A monitor arm turns on vertical pins. Two of these pieces, one from each end, form the bearing in every barrel.

- The barrel is 32 mm long and 31.75 mm across, with a bore reamed to 23 mm.
- The pin is steel, 14.9 mm across.
- The barrel sits between steel or aluminium cheeks, at least 35.1 mm apart before a screw draws them in with 1,240 N. The bearing must keep the barrel off both cheeks and give a steady drag.
- At overload the arm puts 49 N m across the barrel, tending to tip it on the pin.
- It runs dry in an office, without maintenance, and must not work out of the barrel.
- Yearly need: 240,000.

Tipping is the main load, so the pair should bear near the barrel's ends. Each bush is 10 mm long, and the two centres lie 25 mm apart. The 49 N m then puts 2 kN on each, or 13 MPa over 15 × 10 mm, which acetal carries while running dry.

A 30 mm flange, 1.5 mm thick, rubs on the cheek and provides the drag. Two flanges make the barrel 35 mm long, so it still slides between the closest cheeks by hand.

The body is moulded at 23.1 mm, 0.1 mm over the bore, and holds by its press fit. Pressing closes the hole, so this is moulded at 15.1 mm to end near 15, with 0.1 mm of play on the pin. Chamfers of 0.6 mm lead the body into the barrel and the flange between the cheeks. The plain shape suits injection moulding.

The model, in FreeCAD:

```python
"""Bush. Pressed in from each end of an upright barrel"""

import FreeCAD as App
import Part
from FreeCAD import Vector

SLEEVE_BORE = 23
PIN_HOLE = 15
BUSH_PRESS, BUSH_L, FLANGE_D, FLANGE_T, LEAD_IN = 0.1, 8.5, 30, 1.5, 0.6
BUSH_D, BUSH_BORE = SLEEVE_BORE + BUSH_PRESS, PIN_HOLE + BUSH_PRESS  # as moulded; pressing it in closes the bore to PIN_HOLE
thickness = FLANGE_T
length = BUSH_L

flange = Part.makeCylinder(FLANGE_D / 2, thickness)
sleeve = Part.makeCylinder(BUSH_D / 2, length, Vector(0, 0, -length))
bush = flange.fuse(sleeve).removeSplitter()

# the outer rims of the two end faces
rims = [
    e for e in bush.Edges
    if isinstance(e.Curve, Part.Circle)
    and (abs(e.Curve.Center.z - thickness) < 1e-6 or abs(e.Curve.Center.z + length) < 1e-6)
]
bush = bush.makeChamfer(LEAD_IN, rims)

bore = Part.makeCylinder(BUSH_BORE / 2, length + thickness + 2, Vector(0, 0, -length - 1))
bush = bush.cut(bore)

result = bush
Part.show(result)
```
